- Body of the magnet that lifts a floating pump rotor by its thrust disc. It also houses the lower emergency bearings.
- Datum: the face toward the disc, up positive; angles from +x.
- Disc: steel, 76 mm across, 0.4 mm below the face when floating and 0.55 mm at rest. Its 21 mm collar passes up through the middle.
- Pull: twice the rotor's 47 N from rest, at 1.8 A.
- Coil: 200 turns, 44.2 to 67.8 mm across, 13.5 mm high. Its leads leave sideways at 205°.
- Bearing pair: 35 mm outside, from +3 to +23 mm, outer rings 29.6 mm inside. Its cover plate has three M3 holes on a 45 mm circle. The shaft has 0.15 mm of play in the bearings.
- Column above: end face at +19.9 mm, bore 80 mm, four M4 threads on 90 mm from 45°.
- Below: a ring, 80 to 99 mm across, with four M4 clearance holes on 90 mm from 0°.
- Vacuum, corrosive traces.
- 400 a year.

Ring-shaped poles show the disc the same field at every angle, so its spinning induces hardly any eddy currents. The yoke can therefore be solid S235, turned and nickel plated against corrosion.

A groove from 44 to 68 mm across, 14 mm deep, takes the coil. Before edges are broken, the inner pole has 766 mm² and the outer one faces the disc over 905 mm². With 360 ampere-turns across 0.55 mm the flux is 0.34 mWb, which pulls about 110 N against the 94 asked. Between groove and bearing seat 4.5 mm of iron remains, at about 0.6 T.

The seat is 19.9 mm deep for 20 mm of bearings, so the cover plate clamps them. A 3 mm ledge with a 31 mm bore carries only their outer rings. The seat and the 79.96 mm spigot that enters the column are turned in one chucking, since the shaft has just 0.15 mm of play.

Screw heads sink 4.5 mm deep, because the ring below lies on that face. The leads leave through a 3 mm hole from the rim that breaks into the groove's floor, clear of the air gap.

The part in FreeCAD (millimetres):

```python
"""Upper yoke."""

import FreeCAD as App
import Part
from FreeCAD import Vector
from math import cos, radians, sin

EDGE = 0.3  # broken corners of turned pieces
FIT = 0.04
PITCH = {3: 0.5, 4: 0.7, 5: 0.8, 8: 1.25}
CLEAR = {3: 3.4, 4: 4.5, 5: 5.5, 8: 9}
COUNTERBORE = {4: (7.5, 4.5), 5: (9, 5.5)}
COLUMN_Z = 67
CORE_D = 80
MAGNET_WAY = 195
LOWER_BEARING = (17, 35, 10)
LEDGE = 3
BEARING_NIP = 0.1
LOWER_RETAINER = (31, 55, (45, 3, 45))
YOKE_D, YOKE_SPIGOT, YOKE_HOLES, GAP_HOLES = 100, 3, (90, 4, 45), (90, 4, 0)
AXIAL_COIL, LEAD_HOLE, LEAD_HOLE_AT = (44, 68, 14), 3, 29.3
LEAD_WAY, LEAD_RISE = MAGNET_WAY + 10, 15  # the upper coil's leads leave by a hole in its yoke's rim, which grazes the groove's floor
YOKE_TOP = COLUMN_Z + YOKE_SPIGOT
PAIR_TOP = YOKE_TOP + BEARING_NIP
PAIR_Z = PAIR_TOP - 2 * LOWER_BEARING[2]
YOKE_Z = PAIR_Z - LEDGE
UP = Vector(0, 0, 1)
DOWN = Vector(0, 0, -1)


def polar(r, angle, z=0):
    return Vector(r * cos(radians(angle)), r * sin(radians(angle)), z)


def circle_of(holes, z=0):
    d, count, start = holes
    return [polar(d / 2, start + i * 360 / count, z) for i in range(count)]


def bore(d, depth, at, way):
    return Part.makeCylinder(d / 2, depth, at, way)


def tapped(d, depth, at, way):
    thread = bore(d, depth, at, way)
    return thread.fuse(bore(round(d - PITCH[d] + 0.01, 1), depth + 2 * PITCH[d], at, way))


def drilled(d, depth):
    """A blind hole, as deep as the drill's point, to be subtracted."""
    return turned([(0, -depth), (d / 2, 0.3 * d - depth), (d / 2, 0), (0, 0)])


def groove(inside, outside, depth):
    """A ring groove in a face, to be subtracted."""
    return Part.makeCylinder(outside / 2, depth).cut(Part.makeCylinder(inside / 2, depth))


def section(points, origin=0, edge=EDGE):
    """Half section (radius, height) of a turned piece, anticlockwise, with its outer corners broken."""
    out = []
    for a, b, c in zip(points[-1:] + points, points, points[1:] + points[:1]):
        corner = Vector(*b)
        back, on = Vector(*a) - corner, Vector(*c) - corner
        outer = b[0] > 0 and on.cross(back).z > 0 and abs(on.dot(back)) < 1e-6 and min(on.Length, back.Length) > 3 * edge
        out += [corner + way * (edge / way.Length) for way in (back, on)] if outer and edge else [corner]
    return [(round(p.x, 4), round(p.y - origin, 4)) for p in out]


def turned(points):
    outline = [Vector(r, 0, z) for r, z in points]
    face = Part.Face(Part.makePolygon(outline + outline[:1]))
    return face.revolve(Vector(0, 0, 0), UP, 360)


UPPER_YOKE = section([
    (LOWER_RETAINER[0] / 2, YOKE_Z), (YOKE_D / 2 - 0.5, YOKE_Z), (YOKE_D / 2 - 0.5, COLUMN_Z), ((CORE_D - FIT) / 2, COLUMN_Z),
    ((CORE_D - FIT) / 2, YOKE_TOP), (LOWER_BEARING[1] / 2, YOKE_TOP), (LOWER_BEARING[1] / 2, PAIR_Z), (LOWER_RETAINER[0] / 2, PAIR_Z)], YOKE_Z)
YOKE_THREAD, RETAINER_THREAD = 12, 6  # depths

lead_hole = drilled(LEAD_HOLE, YOKE_D / 2 - LEAD_HOLE_AT)
lead_hole.Placement = App.Placement(polar(YOKE_D / 2, LEAD_WAY, LEAD_RISE), App.Rotation(UP, polar(1, LEAD_WAY)))

yoke = turned(UPPER_YOKE).cut(groove(*AXIAL_COIL))
for at in circle_of(YOKE_HOLES):
    yoke = yoke.cut(bore(CLEAR[4], COLUMN_Z - YOKE_Z, at, UP))
    yoke = yoke.cut(bore(*COUNTERBORE[4], at, UP))
for at in circle_of(GAP_HOLES):
    yoke = yoke.cut(tapped(4, YOKE_THREAD, at, UP))
for at in circle_of(LOWER_RETAINER[2], YOKE_TOP - YOKE_Z):
    yoke = yoke.cut(tapped(3, RETAINER_THREAD, at, DOWN))
yoke = yoke.cut(lead_hole)

result = yoke.removeSplitter()
Part.show(result)
```
